- Floor of an indoor carrier robot: places the frame's welded pieces and closes the body below. 300 a year.
- Datum: plan centre, x right, y ahead.
- Shell around it: 457 × 727 inside, corners R88.5; eight M4 screws at (±216.5, ±170) and (±64, ±351.5), up to 0.5 out.
- Castors sweep Ø90 at (±127, ±286); the front pair also rise 4 and tilt 3.2°.
- Wheel housings: 186 long about y = 0, from x = ±157 outward. Motor clamps, 46 long from x = ±120, drop out below with their motors.
- Tabs to place: 12 × 6 at (±99 and ±155, −231 and −341); 8 × 20 at (±114, 210); 20 × 6 at (±130, −45); 1.5 × 20 at (±74.25, 60 and 176).
- Button Ø19 at (0, −322); cable from the front at x = 20; cover nuts behind the rear edge, within x = ±45.
- Welded tubes at x = ±100 carry the payload. Electronics above need air.

The tubes carry the payload, so this plate mainly has to place things and stay flat while they are welded. I take 3 mm S235, laser cut: one flat blank holds every well and slot, and it welds to the frame.

The outline is 454 × 724, which leaves 1.5 to the shell all round. Tab slots have 0.2 of play; those for the 1.5 mm tabs are widened to 3, one plate thickness. The rear castors get wells of 100, 5 clear of their sweep; the front ones get 112, because they also rise and tilt. The wheel wells run out through the edge, and a narrower well, 56 long, reaches in to x = ±116, so that motor and clamp drop straight out.

Shell screws pass through 5 mm holes, which take up the 0.5. Three rows of 8 × 70 slots let air in; they stay clear of the neck between the wheel wells, where the plate is narrowest. Brushing breaks the edges by 0.2 for the hands that fit it.

The model, in build123d:

```python
"""Base plate. Its slots place seats, lugs, forks and cradle; these place the ribs, and the wheel wells their housings."""

from build123d import *

SIDES = (-1, 1)
LENGTH = 730
WIDTH = 460
CORNER_R = 90
SKIN = 1.5  # sheet of the shell
END, FLANK = LENGTH / 2, WIDTH / 2
TAB_W, TAB_PLAY = 20, 0.2  # locating tabs, welded in their slots and ground flush
CLEAR = {2.5: 2.7, 3: 3.4, 4: 4.5, 5: 5.5, 6: 6.6}  # clearance holes
EDGE_BREAK = 0.2
COVER_W = 91
RELEASE_Y = -322
RELEASE_D = 19
BUMPER_LEAD_X = 20
CASTOR_X = 127
CASTOR_Y = 286
REAR_CASTORS, FRONT_CASTORS = [[(s * CASTOR_X, k * CASTOR_Y) for s in SIDES] for k in SIDES]
BASE_T = 3
BASE_GAP = 1.5
CASTOR_WELL, ROCKING_WELL = 100, 112  # a front castor also rises and tilts in its well
CLAMP_WELL_X, CLAMP_WELL_L = 116, 56  # a hub motor drops out through its well
VENT, VENT_PITCH, VENT_ROWS = (8, 70), 16, ((-245, 9), (-165, 9), (285, 7))  # y and count; clear of the neck between the wheel wells
SEAT_SPAN = 116
SEAT_T = 6
SEAT_TAB_X = 28
SEAT_TAB_W = 12
TUBE = 20
RIB_X = 100
RIB_SIDE = RIB_X + TUBE / 2
POST_YS = (-215, -45, 45, 185)
LUG_HOLE = 12
LUGS = [Pos(s * (FLANK - SKIN), y) * Rot(0, 0, 90 * s) for s in SIDES for y in (-170, 170)] + [Pos(x, k * (END - SKIN)) * Rot(0, 0, 90 + 90 * k) for k in SIDES for x in (-64, 64)]
LUG_SCREWS = [tuple((at * Pos(0, LUG_HOLE)).position)[:2] for at in LUGS]
PIVOT_Y = 210
PIVOT_LUG_T = 8
STOP_Y = POST_YS[1]
FORK_T = 6
FORK_L = 40
HOUSING_X = 157
HOUSING_L = 186
BATTERY = (150, 195, 85)
BATTERY_Y = 118
CRADLE_LEG_Y = 58


def plan(inset=0.0, z=0.0):
    """The body's outline, drawn in by inset."""
    with BuildSketch(Plane.XY.offset(z)) as outline:
        RectangleRounded(WIDTH - 2 * inset, LENGTH - 2 * inset, CORNER_R - inset)
    return outline.sketch


def cut_edges(sheet):
    """The cut edges round both sides of a sheet, through all its bends; screw holes and nut seats stay square."""
    beside, reached, edges = {}, [], ShapeList()
    for face in sheet.faces():
        for edge in face.edges():
            beside.setdefault(edge, []).append(face)
    for _ in SIDES:
        side = [max((f for f in sheet.faces() if f not in reached), key=lambda f: f.area)]
        for face in side:
            for edge in face.edges():
                other = next(f for f in beside[edge] if f != face)
                if other.normal_at(edge @ 0.5).dot(face.normal_at(edge @ 0.5)) < 0.999:
                    edges.append(edge)
                elif other not in side:
                    side.append(other)
        reached += side
    return edges.filter_by(lambda e: not e.is_closed or e.radius > CLEAR[6])


FRAME_TABS = [([(x + s * SEAT_TAB_X, y + k * (SEAT_SPAN - SEAT_T) / 2) for x, y in REAR_CASTORS for s in SIDES for k in SIDES], (SEAT_TAB_W, SEAT_T)),
              ([(s * (RIB_SIDE + PIVOT_LUG_T / 2), PIVOT_Y) for s in SIDES], (PIVOT_LUG_T, TAB_W)),
              ([(s * (RIB_SIDE + FORK_L / 2), STOP_Y) for s in SIDES], (TAB_W, FORK_T)),
              ([(s * (BATTERY[0] - SKIN) / 2, BATTERY_Y + k * CRADLE_LEG_Y) for s in SIDES for k in SIDES], (SKIN, TAB_W))]
brushed = True

with BuildPart() as plate:
    with BuildSketch():
        add(plan(SKIN + BASE_GAP))
        for castors, d in ((REAR_CASTORS, CASTOR_WELL), (FRONT_CASTORS, ROCKING_WELL)):
            with Locations(*castors):
                Circle(d / 2, mode=Mode.SUBTRACT)
        with GridLocations(HOUSING_X + FLANK, 0, 2, 1):
            Rectangle(FLANK - HOUSING_X, HOUSING_L + TAB_PLAY, mode=Mode.SUBTRACT)
        with GridLocations(CLAMP_WELL_X + FLANK, 0, 2, 1):
            RectangleRounded(FLANK - CLAMP_WELL_X, CLAMP_WELL_L, 6, mode=Mode.SUBTRACT)
        for places, (w, h) in FRAME_TABS:
            with Locations(*places):
                Rectangle(max(w + TAB_PLAY, BASE_T), h + TAB_PLAY, mode=Mode.SUBTRACT)
        for y, count in VENT_ROWS:  # air for the electronics
            with Locations((0, y)):
                with GridLocations(VENT_PITCH, 0, count, 1):
                    SlotOverall(*VENT[::-1], rotation=90, mode=Mode.SUBTRACT)
        with Locations((0, -END)):  # clears the low cover's nuts
            RectangleRounded(COVER_W + 4, 18, 3, mode=Mode.SUBTRACT)
        with Locations((BUMPER_LEAD_X, END)):  # the bumper's lead comes up here
            RectangleRounded(10, 50, 4, mode=Mode.SUBTRACT)
        with Locations((0, RELEASE_Y)):
            Circle(RELEASE_D / 2 + 0.1, mode=Mode.SUBTRACT)
        with Locations(*LUG_SCREWS):  # wide, for the welded shell
            Circle(5 / 2, mode=Mode.SUBTRACT)
    extrude(amount=BASE_T)
    if brushed:
        chamfer(cut_edges(plate.part), EDGE_BREAK)

result = plate.part
```
